The camera of an underwater vehicle tilts 80° up and down behind a clear window. Design that window.

Datum: the point about which the camera tilts; z runs aft along the housing.

- The picture must not shift or distort as the camera tilts.
- The moving parts and their supports need a clear sphere of 27.1 mm radius.
- The housing's flat front face is at z = 8.5. A spigot of 30.9 mm radius stands 2 mm ahead of it. An O-ring lies in the face between radii 32.2 and 34.3.
- A separate ring holds the window to that face from the front. It can grip outside a radius of 35.9 and has room out to 37.6. Its lip is at z = 3.9 and presses on the window through an O-ring of 1.5 mm cord, squeezed to 1.1.
- Sea pressure 3.02 MPa, -10 to 50 °C, salt water and sunlight.
- 200 windows a year, plus scratched ones replaced as spares.

Only a sphere centred on the tilt axis looks the same at every angle, so the window is a hemisphere about the datum. A short skirt carries it back to the housing's face. At 80° of tilt the picture's centre is only 10° from the hemisphere's edge, so a wide lens then has the skirt and the ring in part of its picture. The whole picture is sure to be clear of them up to a tilt of 90° less half the lens's angle of view. Beyond that a wide lens misses the first need, as the skirt distorts that part of the picture and the ring hides some of it. The picture must then be cropped on the housing's side, at 80° to 10° from its centre; a lens of up to 2 x (90 - 80) = 20° needs no crop. Acrylic is clear, stands sunlight and can be moulded to a finished surface, which matters for a part that is replaced when scratched.

The outside radius is 35.5 and the wall 4.5, which leaves 3.9 mm around the moving parts. The sea loads the wall with 3.02 x 35.5² / (2 x 33.25 x 4.5) = 13 MPa in compression, against a strength of about 110. The skirt is nearer a tube, and taken as one it carries 3.02 x 35.5 / 4.5 = 24 MPa round its girth, still less than a quarter of that strength.

The wall keeps its thickness into the skirt, which has 1° of draft so that it leaves the mould. A flange 3.5 thick, out to a radius of 37.2, gives the ring its hold and widens the foot outside the O-ring. Its root is rounded to 0.75 mm, because acrylic cracks from sharp corners, and the ring's O-ring lies in this round.

CAD program (build123d, mm):

```python
"""Dome."""

import math
from build123d import *

DRAFT = 1
DOME_R, DOME_WALL, DOME_FLANGE = 35.5, 4.5, (37.2, 5, 8.5)
DOME_ROOT_R = 0.75


def outline(corners, plane=Plane.XY):
    """A closed outline with rounded corners, as a sketch on the plane."""
    with BuildSketch() as sketch:
        with BuildLine():
            points = [Vector(*c[:2]) for c in corners]
            ends = []
            for k, corner in enumerate(corners):
                here = points[k]
                back, on = (points[k - 1] - here).normalized(), (points[(k + 1) % len(points)] - here).normalized()
                radius, half = (corner[2] if len(corner) > 2 else 0), math.radians(back.get_angle(on)) / 2
                reach = radius / math.tan(half)
                ends.append((here + back * reach, here + on * reach))
                if radius:
                    ThreePointArc(ends[-1][0], here + (back + on).normalized() * (radius / math.sin(half) - radius), ends[-1][1])
            for k in range(len(ends)):
                if (ends[k - 1][1] - ends[k][0]).length > 1e-6:
                    Line(ends[k - 1][1], ends[k][0])
        make_face()
    face = sketch.face()
    return plane * (face if face.normal_at().Z > 0 else -face)


def turn(profile, mode=Mode.ADD, plane=Plane.XY):
    """Revolves a profile of (radius, z) about the plane's normal."""
    revolve(outline(profile, Plane(plane.origin, plane.x_dir, -plane.y_dir)), Axis(plane.origin, plane.z_dir), mode=mode)


def dome_skin(radius, z):
    """A hemisphere that runs on to z as a skirt with one degree of draft."""
    lean = math.radians(DRAFT)
    with BuildPart() as skin:
        with BuildSketch(Plane.XZ):
            with BuildLine():
                arc = CenterArc((0, 0), radius, -90, 90 - DRAFT)
                Polyline(arc @ 1, ((radius + z * math.sin(lean)) / math.cos(lean), z), (0, z), arc @ 0)
            make_face()
        revolve(axis=Axis.Z)
    return skin.part


radius, z0, z1 = DOME_FLANGE
outside, inside = dome_skin(DOME_R, z1), dome_skin(DOME_R - DOME_WALL, z1)
with BuildPart() as dome:
    add(outside)
    turn([(0, z0), (radius - 0.06, z0), (radius, z1), (0, z1)])
    fillet(dome.edges().filter_by(GeomType.CIRCLE).filter_by_position(Axis.Z, z0 - 0.01, z0 + 0.01).sort_by(SortBy.RADIUS)[0], DOME_ROOT_R)
    add(inside, mode=Mode.SUBTRACT)

result = dome.part
```
